Under each end of a port vehicle hangs a welded housing with two standing feet near its nose. They meet the ground first if that end dips onto a kerb, and they bear the nose when the housing is set down for repair. This part is the upright leg.

Heights are from the ground:
- housing floor, underside: 510 mm;
- sole plate, top: 149.5 mm;
- a 38 mm bracing tube comes in level from one side, at 205 mm, and is welded to the leg.

Loads at the sole: 15 kN along the vehicle's travel when it strikes a kerb, and 8 kN upright when set down. Sideways push is taken by the brace. Four legs a vehicle, 240 a year, in spray and salt.

The upright load is small; the kerb strike sizes the leg. 15 kN at the sole bends it by about 5.6 kN m where it meets the floor.

A rectangular hollow section suits that, because the load has one main direction. I take 152 × 51 × 4.8 mm in S235 with its long side along the travel. The section modulus is about 61,000 mm³, so the stress is 92 MPa. Turned the other way it would have half that strength, and the brace already looks after the weak direction.

The wide side also gives the bracing tube a flat face to be welded to, with no shaped end. The leg is sawn square to 360.5 mm, which fills the space between floor and sole plate, and needs no other work.

The part in build123d (millimetres):

```python
"""Foot leg. z = 0 is the sole plate's top, 149.5 above the ground; x runs along the vehicle's travel."""

import math
from build123d import *

T5 = 4.76
T10 = 9.53
FLOOR_Z = 510
FOOT_Z = 140
FOOT_LEG = (152.4, 50.8)


def outline(points):
    """A face through (u, v) corners; (u, v, r) rounds that corner."""
    corners, spans = [Vector(*p[:2]) for p in points], []
    for k, (p, here) in enumerate(zip(points, corners)):
        back, on = (corners[k - 1] - here).normalized(), (corners[(k + 1) % len(points)] - here).normalized()
        if len(p) < 3:
            spans.append((here, None, here))
            continue
        half = math.acos(back.dot(on)) / 2
        reach = p[2] / math.tan(half)
        spans.append((here + back * reach, here + (back + on).normalized() * (p[2] / math.sin(half) - p[2]), here + on * reach))
    edges = []
    for (a, crown, b), (following, _, _) in zip(spans, spans[1:] + spans[:1]):
        if crown is not None:
            edges.append(Edge.make_three_point_arc(a, crown, b))
        if (following - b).length > 1e-6:
            edges.append(Edge.make_line(b, following))
    face = Face(Wire(edges))
    return face if face.normal_at().Z > 0 else -face


def oblong(w, h, r=None, at=(0, 0)):
    return outline([(at[0] + u * w / 2, at[1] + v * h / 2, *([r] if r else [])) for u, v in ((-1, -1), (1, -1), (1, 1), (-1, 1))])


def hollow(w, h, wall):
    """A hollow section, with corners of twice the wall."""
    return Face(oblong(w, h, 2 * wall).outer_wire(), [oblong(w - 2 * wall, h - 2 * wall, wall).outer_wire()])


with BuildPart() as p:
    extrude(hollow(*FOOT_LEG, T5), FLOOR_Z - FOOT_Z - T10)

result = p.part
```
